- Gives a light drawing robot its grip on paper. Distance is counted in motor steps, so the rolling diameter must stay constant.
- Wheel rim: 44 mm across and 6 mm wide. In its middle is a ridge 1 mm high, 2 mm wide at the root and 1.4 mm at the crest.
- The axle should lie 25 to 25.5 mm above the paper.
- The tyre runs through a slot in the floor, 9 mm wide and centred on the wheel.
- The two wheels' contact lines should stay 105 mm apart, whatever the robot's slight tilt.
- Carries 1.5 to 2 N and pushes with about 0.3 N; now and then 20 N from a child's hand.
- Fitted by hand, without glue. Must leave no marks on paper.
- Quantity: 80,000 a year.

Grip on paper and fitting without glue both call for a soft, stretchy ring. TPE gives that and can be injection moulded, then stripped off the core.

The bore is 43 mm, so the ring stretches by 2.3% onto the 44 mm rim and holds itself. A groove inside matches the rim's ridge and keeps the tyre in place sideways.

The outside is a shallow crown, 50 mm across in the middle and 47.6 mm at the edges. Only the middle touches the paper, so the contact line stays put when the robot tilts a little. A flat tread could shift it by up to 3 mm.

Stretched, the tyre stands about 50.9 mm across, which puts the axle 25.4 mm up. The step count has to use this fitted size. At 6 mm wide it has 1.5 mm of room on each side in the floor's slot.

CAD program (CadQuery, mm):

```python
"""Tyre."""

import cadquery as cq

TYRE_D = 50
WHEEL_WIDTH = 6
WHEEL_D = 44

r, w = WHEEL_D / 2 - 0.5, WHEEL_WIDTH / 2  # drawn as moulded: on the wheel it is stretched to 0.9 more across
tyre = (
    cq.Workplane("XZ")
    .polyline([(r + 2.3, w), (r, w), (r, 1), (r + 1, 0.7), (r + 1, -0.7), (r, -1), (r, -w), (r + 2.3, -w)])
    .threePointArc((TYRE_D / 2, 0), (r + 2.3, w))
    .close()
    .revolve(360, (0, 0, 0), (0, 1, 0))
)

result = tyre
```
